Each driven wheel of a small toy car has its own short axle. Distances run from the axle's inner end, in mm.

- Bearings, bore 2.3: from 1.5 to 6.7 and from 21.4 to 26.6. The outer one is slipped on over the outer end.
- Gear, bore 1.98: from 12.1 to 18.2.
- Thrust ring, bore 1.98: from 18.2 to 21.2, with a recess 3.4 across and 0.7 deep in its outer face.
- Wheel, blind bore 1.98: from 26.8 to 30, where it stops on the axle.
- Ring and gear are pressed on from the inner end and must find their places without measuring.
- Stalled motor: 41 mN m from gear to wheel, 4 N across the axle at 16.1, thrust 1.4 N at a radius of 11.
- Indoor use; 100,000 a year.

A plain pin would leave the ring's place to the builder's eye. I head a collar on 2 mm wire, 3.2 mm across and 0.6 mm thick, starting 20.5 mm from the inner end. The ring's recess stops on it and the gear stops on the ring. The collar stays 0.1 mm below the ring's face, so it never touches the bearing.

C10C heads well and is strong enough: 4 N between the bearings, with the thrust at its radius, bends the axle to about 30 MPa. At this volume one blow per piece beats turning from 3.2 mm bar.

Two straight knurls, 2.18 mm over their crests, bite into the plastic bores. They run from 12.1 to 20.0 and from 27.3 to 29.7 mm, which keeps them off both journals, and the outer one still passes through the 2.3 mm bearing. The ends have 0.3 mm chamfers to start the presses. Nickel plating keeps the journals smooth and free of rust.

CAD program (CadQuery, mm):

```python
"""Axle."""

import cadquery as cq

LEAD_IN = 0.3
AXLE_D = 2
AXLE_L = 30
COLLAR_D, COLLAR_W = 3.2, 0.6  # it lies in a recess of the ring
SLEEVE_L = 5.2
OUTER_SLEEVE_Y = 26.3
RING_RECESS = COLLAR_W + 0.1
END_FLOAT = 0.4
WHEEL_HUB_L = 4.2
WHEEL_BORE_L = 3.2
WHEEL_Y = OUTER_SLEEVE_Y + (SLEEVE_L + END_FLOAT) / 2 + WHEEL_HUB_L
RING_Y = OUTER_SLEEVE_Y - (SLEEVE_L + END_FLOAT) / 2
AXLE_Y = WHEEL_Y - WHEEL_HUB_L + WHEEL_BORE_L - AXLE_L
COLLAR_AT = RING_Y - RING_RECESS - AXLE_Y

# The knurls are rolled on from z = 12.1 to 20.0 and from z = 27.3 to 29.7, and drawn plain
axle = cq.Workplane("XY").circle(AXLE_D / 2).extrude(AXLE_L).edges("%CIRCLE").chamfer(LEAD_IN)
collar = cq.Workplane("XY", origin=(0, 0, COLLAR_AT)).circle(COLLAR_D / 2).extrude(COLLAR_W)

result = axle.union(collar)
```
